When a pipe welder opens, its hot plate sticks to one of the molten pipe ends, and nobody can say which. Design the part that pulls it free, driven by the clamps' own motion.

Two M12 screws, on one level line, carry and drive it. The right one stands still: take it as datum. The left one is 232 mm away with the machine open, 127 mm with the heater pressed between the pipes, and 102 mm when the joint is closed. The heater's lug is 40 mm thick and hangs down to 6 mm above the line of the screws. Pressed between the pipes, its middle is 63.5 mm from the datum; with the machine open it should stand about midway.

The plate must come free within 60 mm of opening. Your part must never limit the stroke. Expect 300 N on the lug. Heat, drips of plastic, rain. 400 a year.

Either pipe may hold the heater, so both screws must be able to pull, each after some free travel. A flat bar with two long slots does that without springs or pivots.

The slots are 96.6 × 13 mm, centred 76 mm to each side of the middle. Open, the screws sit 116 mm out, with 2.3 mm to spare beyond them, so the bar never stops the stroke. After about 57 mm of opening, the lug's play included, one screw or the other reaches its slot's end and strips the plate.

Two prongs, 44 mm apart, take the 40 mm lug. They are 5.5 mm wide and rise 13 mm above the bar. With 300 N at the tip, the 5.7 mm neck between gap and slot sees at most 8,700/(8·5.7²/6) = 201 N/mm², so S235 of 8 mm will just do.

The bar is 264 × 40 mm, one laser-cut profile with no bends, tumbled and powder-coated.

The part in build123d (millimetres):

```python
"""Release bar. The heater plate stands between the prongs; the slots give the lost motion.
Its origin is in the middle of the bar, on the line of the screws; with the machine open, the datum screw stands at x = 116."""

from build123d import *

CLAMP_X = (-365, -73, 159, 379)  # the first two travel
CLEAR = {6: 6.6, 8: 9, 10: 11, 12: 13}
BOSS_THREAD = 12
RELEASE_T = 8
RELEASE_L, RELEASE_H, RELEASE_FLOAT, RELEASE_PLAY, RELEASE_CORNER = 264, 40, 82, 0.3, 1
RELEASE_SPARE = 2  # slot left beyond each screw with the machine open, so that the bar never ends the opening stroke
PRONG_GAP, PRONG_W, PRONG_TOP, PRONG_ROOT = 44, 5.5, 33, 4
RELEASE_PITCH = CLAMP_X[2] - CLAMP_X[1]

with BuildPart() as bar:
    with BuildSketch() as outline:
        Rectangle(RELEASE_L, RELEASE_H)
        Rectangle(PRONG_GAP + 2 * PRONG_W, PRONG_TOP, align=(Align.CENTER, Align.MIN))
        with Locations((0, PRONG_ROOT)):
            Rectangle(PRONG_GAP, RELEASE_H, align=(Align.CENTER, Align.MIN), mode=Mode.SUBTRACT)
        with GridLocations(RELEASE_PITCH - RELEASE_FLOAT + RELEASE_SPARE, 0, 2, 1):
            Rectangle(RELEASE_FLOAT + RELEASE_SPARE + BOSS_THREAD + 2 * RELEASE_PLAY, CLEAR[BOSS_THREAD], mode=Mode.SUBTRACT)
        fillet(outline.vertices(), RELEASE_CORNER)
    extrude(amount=RELEASE_T)

result = bar.part
```
